- Turns a suction arm through 90 degrees and back, about 600 times an hour, to open folded cartons.
- Datum: the rear face of the bearing housing; lengths run forward toward the arm.
- Two 6001 bearings (12 x 28 x 8, inner ring 17.1 outside) lie from -2 to 6 and from 24 to 32.
- Behind them a coupling with a 12 mm bore covers -9 to -23, with its set screw at -15.
- In front, the arm's 12 mm hub covers 42 to 72, with its set screw at 60. Both screws point the same way at the arm's zero.
- Torque: up to 3 N m.
- The cups pull sideways with 38 N at 345, and the arm weighs under 1 kg, centred near 225.
- 30 a year.

The pull of the cups, far out in front, matters more than the torque. At the front bearing's middle it makes 38 x 317 + 10 x 197 = 14,000 N mm. On a 12 mm shaft that is about 83 MPa. Where the hub's flat begins it is about 88, and 3 N m of torsion adds only 9 in shear. C45 carries this easily.

The shaft is turned from bar in one piece, 94 mm long. Between the bearings it has a 16 mm collar, 18 mm long. Both inner rings are pressed against it, which fixes their spacing, and at 16 mm it stays clear of the outer rings.

Each end has a flat, 1 mm deep, for its set screw: 14 mm long under the coupling and 30 mm long under the hub. A screw on a round shaft would slip and raise a burr. Both flats face the same way, so coupling and hub line up without measuring.

The model, in CadQuery:

```python
"""Arm shaft."""

import cadquery as cq

BEARINGS = {"6001": (12, 17.1, 28, 8), "6202": (15, 21.4, 35, 11), "698": (8, 11.5, 19, 6),
        "626": (6, 10.2, 19, 6)}  # bore, inner ring, outside, width
LEAD_IN = 0.5
ROLLER_NECK = 16
DRIVE_FLAT = 5
HUB_Y, ARM_BLOCK_Y = (353, 383), 425
COUPLING_Y = 434
ARM_PILOT = 2  # the rear bearing stands out of its block, and centres it in the stepper mount
BLOCK_SEAT = 32
CRANK_Z = (42, 56)


def block(x, y, z):
    """A box between two limits on each axis."""
    return (
        cq.Workplane("XY", origin=(min(x), min(y), min(z)))
        .box(abs(x[1] - x[0]), abs(y[1] - y[0]), abs(z[1] - z[0]), centered=False)
    )


def turned(steps):
    """Half the section of a round piece, from its corners as (diameter, z)."""
    return cq.Workplane("XZ").polyline([(d / 2, z) for d, z in steps]).close()


def shaft_section(steps):
    """Half the section of a solid shaft from (diameter, from, to), its ends chamfered."""
    corners = [corner for d, low, high in steps for corner in ((d, low), (d, high))]
    (d0, z0), (d1, z1) = corners[0], corners[-1]
    return turned([(0, z0), (d0 - 2 * LEAD_IN, z0), (d0, z0 + LEAD_IN), *corners[1:-1], (d1, z1 - LEAD_IN), (d1 - 2 * LEAD_IN, z1), (0, z1)])


low = ARM_BLOCK_Y - COUPLING_Y - 13
high = ARM_BLOCK_Y - HUB_Y[0]
pilot = ARM_PILOT

d, _, _, width = BEARINGS["6001"]
result = (
    shaft_section([(d, low, width - pilot), (ROLLER_NECK, width - pilot, BLOCK_SEAT - width), (d, BLOCK_SEAT - width, high)])
    .revolve(360, (0, 0, 0), (0, 1, 0))
    .cut(block((-d, d), (DRIVE_FLAT, d), (CRANK_Z[0], high)))
    .cut(block((-d, d), (DRIVE_FLAT, d), (low, low + 14)))
)
```
